In a delivery robot, a hollow aluminium upright of 20 × 40 mm is bolted sideways to a 2 mm steel gusset, and something inside the upright has to take the bolts. The cavity is 12 × 24 mm, with 4 mm of wall towards the gusset; wall and gusset share three 6.6 mm holes for M6 bolts, on the cavity's centreline at 14, 44 and 74 mm above the upright's foot. The joint carries 45 N m in the plane of the gusset, from loaded trays. The cavity is reached from the open foot, before the upright is set on its deck, which then closes that end. Yearly need: 2,400.

Spread over the outer bolts, 60 mm apart, 45 N m is 750 N each. That must be held by clamping, so the bolts need strong threads and a solid wall to pull on. Threads in the 4 mm aluminium wall would have only four turns. Bolts right through the upright would squeeze its hollow section.

So a steel bar lies against the inside of the wall, with three M6 threads at 30 mm pitch. At 8 mm thick it gives eight turns and leaves 4 mm of the cavity free for the bolts' tips. It is 21 mm wide in the 24 mm cavity, which lets it slide in and find the bolts, yet stops it turning with them. Its 86 mm length leaves 13 mm beyond the outer threads' centres and ends 1 mm above the foot.

The outline is laser cut from S235 with 3 mm corners. The holes are drilled and tapped in a jig, and the bar is zinc plated.

The part in CadQuery (millimetres):

```python
"""Nut bar. Stands inside an upright, so that its bolts clamp one solid wall.

Drawn lying down: x runs along the upright, the face at z = 0 lies against the wall,
and the origin is at the middle bolt, 44 above the upright's foot.
"""

import cadquery as cq

GIRDER_BOLTS = (-30, 0, 30)
NUT_BAR = (86, 21, 8)

bar = (
    cq.Workplane("XY")
    .box(*NUT_BAR, centered=(True, True, False))
    .edges("|Z")
    .fillet(3)
)
holes = (
    cq.Workplane("XY")
    .pushPoints([(h, 0) for h in GIRDER_BOLTS])
    .circle(6 / 2)
    .extrude(NUT_BAR[2])
)

result = bar.cut(holes)
```
